Design the front half of a drone's tilting camera housing. Origin on the tilt axis; x to the craft's left, -y ahead, z up; mm.

- Bearings: 4.55 bores from x ±18.6 to ±19.5. Travel: 90°, from ahead to down.
- Gear: x 19.9 to 22.7, pressed on a 4.4 shaft end with a flat 1.5 behind the axis. Pressing takes up to about 230 N.
- Drag ring: 3 bore, 1 thick, at x -21.6, in a 4.7 seat.
- Windows: two, 9.4 across, at (x, z) = (5.8, -7.2) and (5.8, 7.4). Camera module behind the lower one: 8.5 square, 4.5 deep, barrel 7 across.
- Rear half: joint at y 0, 1.4 screws at (-3.5, ±11.3).
- Looking ahead, its top rests on a fixed lug at z 14, y -10 to -11.
- The ground lies 22 below the axis; hull above z 16.5. Behind the housing stand fixed walls, at y 14.35 between x ±13 and at y 9.45 from there out to ±18.6.

One per craft, 200,000 a year.

Both trunnions belong to this half. They are full rounds, so the joint at y = 0 never runs through a bearing. The gear's press load would break the thin end walls, but this half is open behind, and an anvil can back the trunnion's root while the gear goes on. Only the front half of the round joins the wall, so the anvil needs a step of about 1.2 mm: it bears on the wall's inside and, at x = 18.25, on the bare rear half of the round. A plain anvil would let the load bend the root and break it.

The left trunnion has the gear's flat. The right one has a 3.05 mm groove for the ring, with a low lip outside it, so the ring slips on from the end.

The face is 25 x 28 mm and stands 15 mm ahead of the axis, with raised frames of 0.5 mm. Their corner swings at √(12.5² + 15.5²) = 19.9 mm, inside the 22 mm to the ground. The lower edge swings back to y = 14, 0.35 mm short of the wall behind. The top, at z = 14 less its draft, meets the lug.

ABS, injection moulded with 0.95 mm walls, gives window seats, screw bosses and a rib beside the module in one piece. The windows drop from the front into pockets 1.2 mm deep in the frames.

The part in CadQuery (millimetres):

```python
"""Camera front."""

import math
import cadquery as cq

THIN = 0.95  # this half's walls
BARREL_R = 9
BARREL_HALF = 18.2
TRUNNION_D = 4.4
FACE_HALF, FACE_HIGH, FACE_DEPTH = 12.5, 14, 15
LENSES, LENS_D, PILOT_LAMP = [(5.8, -7.2), (5.8, 7.4)], 9.4, (-8, -7.3)  # a sensor stands behind the lower lens only
CAMERA_SCREWS = [(-3.5, -11.3), (-3.5, 11.3)]
GEAR_X = 19.9
GEAR_WIDTH = 2.8
TRUNNION_FLAT = 1.5
RING_X = -21.6
RING_GROOVE = 3.05
PILOT = 1.1


def lean(height, angle=1.0):
    """How far a drafted wall moves over a height."""
    return abs(height) * math.tan(math.radians(angle))


def stack(x0, x1, z0, z1, levels, radius=0.0):
    """A drafted solid on an outline. Levels are (height, inset); radius rounds the corners."""
    sections = []
    for height, by in levels:
        section = cq.Sketch().rect(x1 - x0 - 2 * by, z1 - z0 - 2 * by)
        if radius:
            section = section.vertices().fillet(max(radius - by, 0.3))
        sections.append(section.moved(cq.Location(cq.Vector((x0 + x1) / 2, (z0 + z1) / 2, height))))
    return cq.Workplane("XZ").placeSketch(*sections).loft(ruled=True)


def turned(profile, x, z):
    """A solid of revolution along y from (radius, y) corners."""
    return cq.Workplane("XY", origin=(x, 0, z)).polyline(profile).close().revolve(360, (0, 0, 0), (0, 1, 0))


def rod(levels, x, z):
    """A full round solid along y from (diameter, y) steps."""
    return turned([(0, levels[0][1]), *[(d / 2, y) for d, y in levels], (0, levels[-1][1])], x, z)


def boss(d, root, tip, x, z, angle=0.6):
    """A round boss of diameter d at its tip, wider toward its root."""
    return rod([(d + 2 * lean(tip - root, angle), root), (d, tip)], x, z)


def trunnion(levels):
    """A full round solid along x from (diameter, x) steps."""
    profile = [(levels[0][1], 0), *[(x, d / 2) for d, x in levels], (levels[-1][1], 0)]
    return cq.Workplane("XY").polyline(profile).close().revolve(360, (0, 0, 0), (1, 0, 0))


def camera_body(wall=0.0):
    """The front of the housing, or the room inside it."""
    past = 1.5 if wall else 0
    end = BARREL_HALF - 1.15 * wall - 0.2
    barrel = cq.Workplane("YZ").circle(BARREL_R - wall).extrude(25, both=True)
    barrel = barrel.intersect(stack(-end, end, -12, 12, [(-past, -lean(11 + past)), (11, 0)]))
    levels = [(-past, wall), (FACE_DEPTH - 1.2 - 0.5 * wall, wall + 0.25), (FACE_DEPTH - wall, 1.2 + 0.7 * wall)]
    return barrel.union(stack(-FACE_HALF, FACE_HALF, -FACE_HIGH, FACE_HIGH, levels, 4))


front, (mx, mz) = -FACE_DEPTH, LENSES[0]

room = camera_body(THIN)
# Lens seats, screw bosses and the rib beside the camera module
for x, z in LENSES:
    room = room.cut(boss(LENS_D + 2, front, front + 1.8, x, z))
for x, z in CAMERA_SCREWS:
    room = room.cut(boss(3.6, front, 2, x, z))
room = room.cut(stack(mx - 5.35, mx - 4.45, mz - 3, mz + 3, [(-front - 7.5, 0), (-front, -lean(7.5, 0.6))]))

half = camera_body()
for z0, z1 in ((-12.7, -1.4), (1.6, 12.7)):
    half = half.union(stack(-11, 11.3, z0, z1, [(FACE_DEPTH - 0.9, 0), (FACE_DEPTH + 0.5, 0.25)], 3))
half = half.cut(room)

# Trunnions; the left one has a flat for the wheel, the right one a groove for the friction ring
root, end = BARREL_HALF - 0.6, GEAR_X + GEAR_WIDTH
half = half.union(trunnion([(TRUNNION_D, root), (TRUNNION_D, end - 0.3), (TRUNNION_D - 0.6, end)]))
groove = [(TRUNNION_D, 0.65), (RING_GROOVE, 0.65), (RING_GROOVE, -0.65), (RING_GROOVE + 0.65, -0.65), (RING_GROOVE + 0.65, -1.1), (RING_GROOVE - 0.2, -1.6)]
half = half.union(trunnion([(TRUNNION_D, -root), *[(d, RING_X + x) for d, x in groove]]))
half = half.cut(cq.Workplane("XY").box(2 * BARREL_HALF + 0.1, 9, 18, centered=(True, False, True)))
half = half.cut(
    cq.Workplane("XY", origin=(GEAR_X, TRUNNION_FLAT, 0)).box(30 - GEAR_X, 9 - TRUNNION_FLAT, 18, centered=(False, False, True))
)

# Lens pockets
for x, z in LENSES:
    half = half.cut(
        rod([(LENS_D + 0.5, front - 1), (LENS_D + 0.06, front), (LENS_D + 0.06, front + 0.7), (7.1, front + 0.7), (7.1, front + 1.8)], x, z)
    )
half = half.cut(stack(-7.2, -0.6, 3, 11.6, [(FACE_DEPTH + 0.05, 0.05), (FACE_DEPTH + 1, -0.1)], 1.2))
half = half.cut(
    turned([(0, front - 1), (2.6, front - 1), (2.4, front - 0.03), (1.6, front - 0.03), (1, front - 0.4), (0, front - 0.55)], *PILOT_LAMP)
)

# The pilot holes of the thread-forming screws, with their lead-ins
for x, z in CAMERA_SCREWS:
    half = half.cut(rod([(PILOT + 0.5, 0.3), (PILOT + 0.5, 0), (PILOT, -0.3), (PILOT - 2 * lean(6.7, 0.55), -7)], x, z))

result = half
```
